A line laser shows the operator where the next stripe will be printed. It is a smooth brass barrel, 12 in diameter and 35 long, that shines along y. Someone must be able to turn it about its own axis until the line is upright, then lock it there for good; the unit it rides on reverses at every stroke.

It stands on a flat steel roof, 2 thick, 36 wide and 24 deep. Datum is a point on the roof's top, in the middle of its width and 9 behind its front edge. Two 3.4 holes are at 10 either side, 4 behind the datum, reached from below. The barrel's front should be flush with the roof's front edge. There is free space above and to the right. We build 200 a year.

A barrel that has to be turned and then locked wants a close round hole and one screw across it. I mill a block of 6061-T6, 28 x 18 x 20, with a 12.1 bore right through, 10 above the roof. The play of 0.1 lets the barrel turn by hand, and 18 mm of length keeps it from tilting.

An M3 screw from the right side presses on the barrel, set with medium threadlocker so that the reversing can't work it loose. It sits 4 ahead of the middle, while the two threads in the base lie 4 behind it, so they can't run into each other.

Those base threads, M3 and 7 deep, are 10 either side of the middle. They leave about 2.8 mm of metal beside the bore, and that sets the block's width together with a sound edge outside them. The front is flush with the roof. It is anodised with the threads masked.

The model, in build123d:

```python
"""Laser block."""

from build123d import *

X, Y, Z = Vector(1, 0, 0), Vector(0, 1, 0), Vector(0, 0, 1)
CUT = Mode.SUBTRACT
BOTH = (-1, 1)
PITCH = {3: 0.5, 4: 0.7, 5: 0.8, 6: 1, 8: 1.25}
LASER_BLOCK, LASER_D = (28, 18, 20), 12


def at(point, way=Z, across=None):
    """The place of a piece whose z points along way, and whose x points across."""
    return Plane(origin=tuple(point), x_dir=across, z_dir=way).location


LASER_HOLES = [(s * 10, -4) for s in BOTH]


def span(mid, size):
    return mid - size / 2, mid + size / 2


def block(xs, ys, zs, mode=Mode.ADD):
    with Locations(tuple(sum(pair) / 2 for pair in (xs, ys, zs))):
        Box(*(abs(b - a) for a, b in (xs, ys, zs)), mode=mode)


def bore(d, mouths, way, depth):
    """Holes that open toward way."""
    with Locations(*[at(mouth, way) for mouth in mouths]):
        Cylinder(d / 2, depth, align=(Align.CENTER, Align.CENTER, Align.MAX), mode=CUT)


def blind_thread(d, mouths, way, depth):
    """Tapped holes, drilled three pitches deeper."""
    bore(d, mouths, way, depth)
    bore(round(d - PITCH[d], 1), mouths, way, depth + 3 * PITCH[d])


w, length, h = LASER_BLOCK
with BuildPart() as p:
    block(span(0, w), span(0, length), (0, h))
    bore(LASER_D + 0.1, [(0, length / 2, h / 2)], Y, length)
    bore(3, [(w / 2, 4, h / 2)], X, w / 2)
    blind_thread(3, [(*spot, 0) for spot in LASER_HOLES], -Z, 7)

result = p.part
```
